Between a robot's head and its shoulders, cables and a bracket would be open to view and to fingers; this part hides them. All heights are below the axis on which the head nods. The bracket is an upright web whose outer face is 29 mm left of the neck's middle. Its foot fits within a 35 mm radius, but at the top it widens to a ring of 30 mm radius round the nodding axis. The part turns with the bracket, 60° each way, inside a collar with an 82 mm hole whose top lies at about 91 mm. The head's shell ends at 57 mm in front. Its opening is 90 mm wide, and the edge rises along the sides, past about 34 mm abreast of the axis, to 2 mm at the back, where it is about 45 mm behind the axis. The head nods 30° both ways. The bracket comes with this part already on it. Nothing but its own weight and the odd knock loads it. 100 a year.

A plain round tube is right here, because it looks the same at every angle of the neck and keeps an even gap in the collar. At 78 mm outside it leaves 2 mm all round in the 82 mm hole, and 6 mm each side in the head's opening.

It runs from 50 to 108 mm below the axis. The top clears the bracket's ring by 20 mm, but it's the nodding head that sets its height. As the head nods back, the shell's rear edge comes down to 45 × sin 30° + 2 × cos 30° = 24 mm. A top close under the ring, at 34 mm, would leave a gap of 10 mm there, which can crush a finger. At 50 mm it always leaves 26 mm, and a finger needs 25. The bottom reaches about 17 mm into the collar.

With the head level, the shell hides the top from the front, but not from behind, where the way to the bracket and the cables is 48 mm high, nor abreast of the axis, where it is 16 mm. So a gaiter of stretch fabric closes it from the sleeve's top to the edge of the head's opening, all round. A cord in its lower hem is tied into a groove under the top, 2.5 mm wide and 1 mm deep, which leaves 1.5 mm of wall. To slip off, the cord would have to grow 2 × π × 1 = 6 mm longer. The head turns with the sleeve, so the gaiter only has to follow the nod. Cut to lie smooth with the head level, it stretches from 48 to 71 mm at the back and from 63 to 93 mm in front. That is by half, which an elastane knit does easily. Just ahead of the axis, though, the shell's edge passes so close to the sleeve that a smooth cut would have to stretch from 17 to 39 mm as the head nods back. So the gaiter is nowhere cut shorter than 48 mm, and lies in a loose fold at the sides. I ask the head's designer for hook tape 10 mm wide to hold the upper hem: outside the shell's edge at the sides and back, but inside it at the chin, which comes down close to the collar.

Two risks stay. As the head nods forward, the sides of the shell come down past the sleeve's top, 6 mm outside it. The gaiter keeps a finger from straying in there, but one that is pushed into the fabric could still be nipped. No height of the sleeve that still covers the bracket cures that. It takes a wider opening in the head or a limit on the nod's torque, and I put that choice to the lead engineer. The other risk is in front, where the chin comes down to within a few millimetres of the collar, outside the gaiter, and can crush a finger. A wider opening doesn't help there, only the limit on the torque or a smaller nod forward, and I tell the lead engineer that too.

The wall is 2.5 mm, so the bore is 73 mm. The bracket's foot passes through that but its ring doesn't, so the sleeve slides on from below, and it can be one piece without a seam. A pad inside, 16 mm wide and 40 high, fills the space to the web. Two M3 screws go through it, with their heads sunk well below the surface.

I print it in PA12 and paint it. At this number a mould for a simple tube wouldn't pay.

CAD program (CadQuery, mm):

```python
"""Neck sleeve."""

import cadquery as cq

HEAD_SEAT_X = 24
SCREW_HOLE_D, COUNTERBORE_D = 3.4, 6.2
SLEEVE_SCREWS = [(0, -82), (0, -58)]
GRIP, SUNK = 3.5, 10  # what the screws clamp; depth of their counterbores
NECK_D = 78
SLEEVE_TOP = -50  # leaves a finger 26 mm under the head's rear edge when it nods back
GROOVE_TOP, GROOVE_END = -51.5, -54  # for the cord in the gaiter's lower hem; it ends above the upper screw's well

outer, inner = NECK_D / 2, (NECK_D - 5) / 2
groove = (NECK_D - 2) / 2

sleeve = (
    cq.Workplane("XZ")
    .polyline([
        (inner, -108),
        (outer, -108),
        (outer, GROOVE_END),
        (groove, GROOVE_END),
        (groove, GROOVE_TOP),
        (outer, GROOVE_TOP),
        (outer, SLEEVE_TOP - 0.5),
        (outer - 0.5, SLEEVE_TOP),
        (inner, SLEEVE_TOP),
    ])
    .close()
    .revolve(360, (0, 0, 0), (0, 1, 0))
)

screw_pad = (
    cq.Workplane("YZ", origin=(HEAD_SEAT_X + 5, 0, -70))
    .rect(16, 40)
    .extrude(37 - (HEAD_SEAT_X + 5))
    .edges("|X")
    .fillet(2)
)

sleeve = (
    sleeve.union(screw_pad)
    .copyWorkplane(cq.Workplane("YZ", origin=(HEAD_SEAT_X + 8.5 + SUNK, 0, 0)))
    .pushPoints(SLEEVE_SCREWS)
    .cboreHole(SCREW_HOLE_D, COUNTERBORE_D, SUNK, depth=SUNK + GRIP)
)

result = sleeve
```
